Behind the top edge of each tilting flap in a shoe cabinet, a cross-piece ties the sides together, stops the flap and hides the inside. Heights are measured down from its top edge.

- The sides are 494 mm apart. Each presents an 8 mm dowel 30 mm down, standing 20 mm proud, and a 34 mm cam bolt 14 mm down, both 9 mm behind the front face.
- The shut flap's rear face is 25 mm in front. The flap has a finger notch whose base is up to 25 mm down.
- Two rubber buffers, 25 mm across and 25 mm long, go on the front face, 219 mm to each side of the middle and 26 mm down, with 3.5 x 15 mm screws. They take the flap's blow.
- Shoes up to 335 mm long swing past, the longest 40 mm down.
- Two per cabinet, 40,000 a year.

The buffers set the height. They reach 38.5 mm down, so a 40 mm rail backs them fully. It also covers 15 mm below the notch's base. It can be no taller: the longest shoes just pass under it, with nothing to spare.

The piece is a sawn rectangle of 18 mm MDF, lacquered white, since it is seen through the notch. One dowel and one cam at each end are enough: the cam clamps, and the dowel, 16 mm away, stops the rail from turning when the flap strikes it. The 15 mm cam seats open on the rear face, out of sight. They are 13.5 mm deep and leave 4.5 mm of board at the front.

The buffers' pilots are 2.5 mm wide and 12 mm deep. Being 28 mm from the ends, they load the rail where it hardly bends, and they miss both the cam seats and the 21 mm dowel holes.

The model, in CadQuery:

```python
"""Rail. Origin: the middle of the board, 20 mm below its top edge; y runs down, z to the rear."""

import cadquery as cq

opening = 494                            # between the sides
board = 18
rail_h = 40
cam_d, cam_depth, cam_in = 15, 13.5, 34
bolt_bore = 8
dowel_d, dowel_l, dowel_grip = 8, 30, 10
rail_cams = (-6,)
rail_dowels = (10,)
pilot_d = 2.5
pilot_depth = 12
buffer_in, buffer_low = 28, 6                       # near the rail's ends, where it hardly bends
hands = (-1, 1)                          # left, right


def end_bores(across, d, deep):
    left = (
        cq.Workplane("YZ", origin=(-opening / 2, 0, 0))
        .pushPoints([(y, 0) for y in across])
        .circle(d / 2)
        .extrude(deep)
    )
    return left.mirror("YZ", union=True)


cam_seats = [(s * (opening / 2 - cam_in), y) for s in hands for y in rail_cams]
buffers = [(s * (opening / 2 - buffer_in), buffer_low) for s in hands]

pilots = (
    cq.Workplane("XY", origin=(0, 0, -board / 2))
    .pushPoints(buffers)
    .circle(pilot_d / 2)
    .extrude(pilot_depth)
)

rail = (
    cq.Workplane("XY")
    .box(opening, rail_h, board)
    .faces(">Z")
    .workplane(origin=(0, 0, 0))
    .pushPoints(cam_seats)
    .hole(cam_d, cam_depth)
    .cut(end_bores(rail_cams, bolt_bore, cam_in))
    .cut(end_bores(rail_dowels, dowel_d, dowel_l - dowel_grip + 1))
    .cut(pilots)
)

result = rail
```
